The rear beam of a raised service deck is a 150 x 150 x 6 mm steel tube with 12 mm outside corner radii. Both of its ends are open and must be closed against hands and large debris.

Take the tube's axis as datum. Nothing else is fixed to the closure and it carries no load. It must not stand out beyond the tube's four faces, because deck plate lies flush on the top one. The beam is welded up first and painted afterwards with the whole platform, and it has no other opening. Indoor use. Two per machine, so 60 a year.

A flat plate does this job: 150 x 150 mm with 12 mm corners, the tube's own outline, so nothing stands proud of the deck. It is 6 mm thick like the tube wall, which lets the edge weld heat both sides alike.

A 10 mm hole in the middle lets hot air out while the last seam is closed. Without it the trapped air would blow through the weld, as the beam has no other opening.

The plate is laser-cut from S235, the hole in the same cut, and is painted with the platform.

The part in build123d (millimetres):

```python
"""Rear cap."""

from build123d import *

CAP_T = 6
DECK_BEAM = (150, 150, 6)
CUT = Mode.SUBTRACT


def outline(points, plane=Plane.XY, holes=(), radius=0):
    """A polygon with round holes (x, y, diameter) and rounded corners."""
    if sum(a[0] * b[1] - b[0] * a[1] for a, b in zip(points, [*points[1:], points[0]])) < 0:
        points = points[::-1]
    with BuildSketch(plane) as sketch:
        Polygon(*points, align=None)
        if radius:
            fillet(sketch.vertices(), radius)
        for x, y, d in holes:
            with Locations((x, y)):
                Circle(d / 2, mode=CUT)
    return sketch.sketch


def oblong(x0, x1, y0, y1, holes=(), radius=0, plane=Plane.XY):
    return outline([(x0, y0), (x1, y0), (x1, y1), (x0, y1)], plane, holes, radius)


def centred(w, h, holes=(), radius=0, plane=Plane.XY):
    return oblong(-w / 2, w / 2, -h / 2, h / 2, holes, radius, plane)


w = DECK_BEAM[0]
h = DECK_BEAM[1]
t = CAP_T
holes = [(0, 0, 10)]
radius = 2 * DECK_BEAM[2]

with BuildPart() as part:
    extrude(centred(w, h, holes, radius), t)

result = part.part
```
